The rod joins an air piston to the forked arm of a clamp; 3,000 a year. Datum: the shoulder that sits on the piston, with heights upward.

- Below the shoulder, a 12 mm bore 6 mm deep centres the rod. An M8 bolt comes up through it to 11.2 mm.
- The rod slides 25 mm in a 16 mm bush. It is fitted from below through bush and seal. When drawn in, the wiper's upper edge lies at 40.25 mm and must stay on the full diameter.
- A 9 mm pin crosses the rod at 59.5 mm and carries the arm. The fork is 9.5 mm wide and must keep the rod from turning.
- Round that pin, the fork's floor swings at 11 mm radius, on one side only, from 73° above level to 6° below. The fork's tail corners sweep 12.5 mm.

It pushes with 1,257 N and pulls with 1,056 N at most. Chips and coolant mist reach the upper end.

C45 is turned from both ends, milled and reamed at the tongue, then ground and hard chromed for the wiper and bush.

The full diameter runs to 40.75 mm, half a millimetre past the wiper. A 1.7 mm cone then drops to a 14 mm end, and leads the rod through its seal at assembly.

Flats leave a tongue 9.3 mm thick, which fills the fork with 0.1 mm a side and stops rotation. The tongue ends 9.5 mm above the pin. Its corner there would swing at about 11.4 mm and strike the fork's floor, so that one corner is cut back by 2.5 mm and clears by 0.5 mm. The rod must therefore be fitted the right way round. The flats start 15.5 mm below the pin, beyond the fork's tail.

Beside the pin hole the walls thin to under 1 mm at the flats. The push bears below the hole; only the return pulls on them, with 1,056 N/36 mm² = 29 MPa.

The part in CadQuery (millimetres):

```python
"""Rod."""

import cadquery as cq

EDGE = 0.3  # broken edges and lead-ins of holes
LEAD_IN = 0.5  # on bosses, spigots and the tongue
SLIP = 0.04  # play of a pin or spigot, taken off the shaft
BODY_H = 60
RING_LIP = 1.5
RING_T = 1.75
COVER_FACE = RING_LIP + RING_T
REAR_COVER_T = 4.75
ROD_COVER_T = 6.75
BOSS_H = 6.5
BUMPER_T = 2
BUMPER_SUNK = 1  # in the rear cover
PISTON_T = 8
MAGNET_T = 3
MAGNET_PLAY = 0.2
HUB_H = MAGNET_T + MAGNET_PLAY
HOLDER_T = 2.8
BOLT_THREAD = 8
BOLT_DRILL = 6.8
ROD_D = 16  # the length that runs in the bush
ROD_PLAY = 0.07  # 0.04 of it is filled by the chrome
SPIGOT_D, SPIGOT_L = 12, 5.5
ROD_THREAD_DEPTH, ROD_DRILL_DEPTH = 19, 23
ROD_END_D = 14  # the end that stands out of the boss with the rod drawn in
ROD_PROUD = 0.5  # the full diameter ends above the boss, so that the wiper never leaves it
ROD_CONE = 1.7  # leads the rod through its seal
TONGUE_T = 9.3
TONGUE_ABOVE, TONGUE_BELOW = 9.5, 15.5  # from pin A
TONGUE_ROOT_R = 2
TONGUE_TIP = (0.6, 1.6)  # chamfer: across, along
TONGUE_RELIEF = 2.5  # chamfer of the corner that swings past the floor of the fork
A_Z = BODY_H + 22.5
PIN_D = 9
REAR_FACE_Z = COVER_FACE + REAR_COVER_T
FRONT_FACE_Z = BODY_H - COVER_FACE - ROD_COVER_T
PISTON_Z = REAR_FACE_Z + BUMPER_T - BUMPER_SUNK
HOLDER_Z = PISTON_Z + PISTON_T + HUB_H
ROD_Z = HOLDER_Z + HOLDER_T
ROD_COVER_H = ROD_COVER_T + BOSS_H
ROD_STEP = FRONT_FACE_Z + ROD_COVER_H + ROD_PROUD + ROD_CONE - ROD_Z
ROD_PIN = A_Z - ROD_Z
ROD_TOP = ROD_PIN + TONGUE_ABOVE


def turned(profile):
    """A round piece about Z, from the (radius, z) corners of its half section."""
    return cq.Workplane("XZ").polyline(profile).close().revolve(360, (0, 0, 0), (0, 1, 0))


def pin_hole(length, diameter=PIN_D):
    """The cutter of a reamed pivot hole, chamfered at both mouths."""
    r, z = diameter / 2, length / 2
    return turned([(0, -z), (r + EDGE, -z), (r, EDGE - z), (r, z - EDGE), (r + EDGE, z), (0, z)])


def rod_profile():
    """The outside of the rod as turned, from the spigot to the tip; its shoulder lies at z = 0."""
    spigot, shank, end = (SPIGOT_D - SLIP) / 2, (ROD_D - ROD_PLAY) / 2, ROD_END_D / 2
    across, along = TONGUE_TIP
    return [(spigot - LEAD_IN, -SPIGOT_L), (spigot, LEAD_IN - SPIGOT_L), (spigot, 0), (shank - EDGE, 0), (shank, EDGE),
            (shank, ROD_STEP - ROD_CONE), (end, ROD_STEP), (end, ROD_TOP - along), (end - across, ROD_TOP)]


flats = (
    cq.Workplane("XY", origin=(0, 0, ROD_PIN - TONGUE_BELOW))
    .pushPoints([(side * (TONGUE_T + ROD_D) / 2, 0) for side in (1, -1)])
    .box(ROD_D, 2 * ROD_D, 2 * (TONGUE_ABOVE + TONGUE_BELOW), centered=(True, True, False))
    .edges("|Y")
    .fillet(TONGUE_ROOT_R)
)
tip = (
    cq.Workplane("XZ", origin=(0, ROD_D, 0))
    .pushPoints([(side * TONGUE_T / 2, ROD_TOP) for side in (1, -1)])
    .polygon(4, 2 * LEAD_IN)
    .extrude(2 * ROD_D)
)
relief = (
    cq.Workplane("YZ", origin=(-TONGUE_T, 0, 0))
    .pushPoints([(ROD_END_D / 2, ROD_TOP)])
    .polygon(4, 2 * TONGUE_RELIEF)
    .extrude(2 * TONGUE_T)
)

rod = (
    turned([(0, -SPIGOT_L), *rod_profile(), (0, ROD_TOP)])
    .cut(flats)
    .cut(tip)
    .cut(relief)
    .cut(pin_hole(TONGUE_T).rotate((0, 0, 0), (0, 1, 0), 90).translate((0, 0, ROD_PIN)))
    .faces("<Z")
    .workplane(origin=(0, 0, -SPIGOT_L))
    .cskHole(BOLT_THREAD, BOLT_THREAD + 2 * EDGE, 90, depth=ROD_THREAD_DEPTH)
    .faces("<Z")
    .workplane(origin=(0, 0, -SPIGOT_L))
    .hole(BOLT_DRILL, ROD_DRILL_DEPTH)
)

result = rod
```
